- Carries torque down a robot's forearm from a gearhead to a wrist pinion. Three alike per robot, 900 a year.
- Datum: the shaft's front end.
- Front: the pinion ends in a hardened stub, 14.03 mm in diameter and 24 mm long, with a 5 mm cross hole 13 mm behind the datum.
- Rear: a clamp coupling with a 20 mm bore grips from 504 to 529 mm; the gearhead's own shaft begins at 530 mm.
- It goes in from the front, through needle bearings of 22 mm bore.
- Torque: 21.6 N·m peak, both ways. Twist at the peak: 1° at most. Speed: up to 250 rpm.
- Runs dry, shielded from overspray.

The coupling fixes the outside at 20 mm, which also passes the 22 mm bearings. The choice left is bar or tube. A tube with a 13 mm bore keeps 82 % of a solid bar's stiffness at 58 % of its weight, and the bore is already there for the pinion. So I saw precision tube of C45 to 529 mm and chamfer both ends.

At 21.6 N·m it twists 21,600 × 529 / (80,000 × 12,900) = 0.011 rad, or 0.63°, inside the 1° allowed. Shear stress in the plain tube is about 17 MPa, and the stress at the edge of the cross hole some four times that. The press asks far more. A stub 0.03 mm over size stretches the bore with 210,000 × 0.03 / 14 × (20² + 14²) / (2 × 20²) = 335 MPa, or about 405 MPa once its pressure of 115 MPa is counted in. Normalised C45 yields at about 340 MPa, so I order the tube cold-drawn and not annealed, with a yield point of at least 450 MPa. The edge of the cross hole still yields a little, once, as the stub goes in. The tube needs no hardening.

The front is bored to 14 mm for 26 mm, so the 24 mm stub goes fully home. A small lead-in starts the press. A 5 mm hole across both walls takes the pin.

The part in CadQuery (millimetres):

```python
"""Drive shaft. A tube that is pressed and pinned on its pinion, and clamped at the gearhead.

It lies along z. Its front end, the brief's datum, is at z = 176, and z runs toward the gearhead.
"""

import cadquery as cq

LEAD_IN = 0.6  # chamfer at the mouth of the stub's bore
SHAFT_D = 20
SHAFT_BORE = 13
SHAFT_FROM = 176
SHAFT_TO = 705
STUB_D = 14
STUB_SEAT = 26
CROSS_PIN = 5

front = cq.Workplane("XY", origin=(0, 0, SHAFT_FROM))
bore = front.circle(SHAFT_BORE / 2).extrude(SHAFT_TO - SHAFT_FROM)
stub_bore = front.circle(STUB_D / 2).extrude(STUB_SEAT)
cross_pin = (
    cq.Workplane("YZ", origin=(0, 0, SHAFT_FROM + STUB_SEAT / 2))
    .circle(CROSS_PIN / 2)
    .extrude(SHAFT_D / 2 + 1, both=True)
)

shaft = (
    front.circle(SHAFT_D / 2)
    .extrude(SHAFT_TO - SHAFT_FROM)
    .faces("<Z or >Z")
    .edges()
    .chamfer(1)
    .cut(bore)
    .cut(stub_bore)
    .faces("<Z")
    .edges(cq.selectors.RadiusNthSelector(0))
    .chamfer(LEAD_IN)
    .cut(cross_pin)
)

result = shaft
```
